A robot wheel turns on two 6000 bearings (10 × 26 × 8 mm) whose facing sides are 51 mm apart. Their inner rings are 15.1 mm across and stand still on a 10 mm axle bolt, while the outer rings turn with the wheel.

Design the part that carries the axle's clamping force from one inner ring to the other. The bolt is tightened to 20 N m, which gives about 10 kN. Around the part turns a bore of 22 mm. The assembled wheel is slid onto the bolt, which must find its way through without help. There are four wheels on the one robot built each year.

Without a solid column between the inner rings, 10 kN would go through the balls. This spacer is therefore faced to the full 51 mm.

Each end is a nose 15 mm across and 2 mm long, which touches only the standing inner ring. Between the noses the body grows to 21 mm. That leaves 0.5 mm all round to the turning bore, so the wheel itself keeps the loose spacer nearly central until the bolt arrives. The 10.2 mm bore has 0.3 mm countersinks to catch the bolt's end.

The smallest bearing face, after both chamfers, runs from 10.8 to 14 mm: 62 mm². It carries 10,000 / 62 = 160 MPa, which 6061-T6 stands with a yield strength near 240 MPa.

The part is plain lathe work.

CAD program (CadQuery, mm):

```python
"""Bearing spacer."""

import cadquery as cq

WHEEL_Y = 297
WHEEL_BEARING = (10, 26, 8)
LEAD_IN = 0.5
WHEEL_HUB_W = 28
WHEEL_BOSS_W = 34
HUB_L = 36
SPACER_D = 15
SPACER_BORE = 10.2
MIDDLE_SPACER_D, SPACER_NOSE, SPACER_LEAD_IN = 21, 2, 0.3  # the wheel's bore centres the spacer between its bearings
HUB_Y = WHEEL_Y - WHEEL_HUB_W / 2 - HUB_L
MIDDLE_SPACER_L = WHEEL_Y + WHEEL_BOSS_W / 2 - HUB_Y - 2 * WHEEL_BEARING[2]

middle = (
    cq.Workplane("XY", origin=(0, 0, SPACER_NOSE))
    .circle(MIDDLE_SPACER_D / 2)
    .extrude(MIDDLE_SPACER_L - 2 * SPACER_NOSE)
)

result = (
    cq.Workplane("XY")
    .circle(SPACER_D / 2)
    .extrude(MIDDLE_SPACER_L)
    .faces("<Z or >Z")
    .edges()
    .chamfer(LEAD_IN)
    .union(middle)
    .faces(">Z")
    .workplane()
    .hole(SPACER_BORE)
    .faces("<Z or >Z")
    .edges(cq.selectors.RadiusNthSelector(0))
    .chamfer(SPACER_LEAD_IN)
)
```
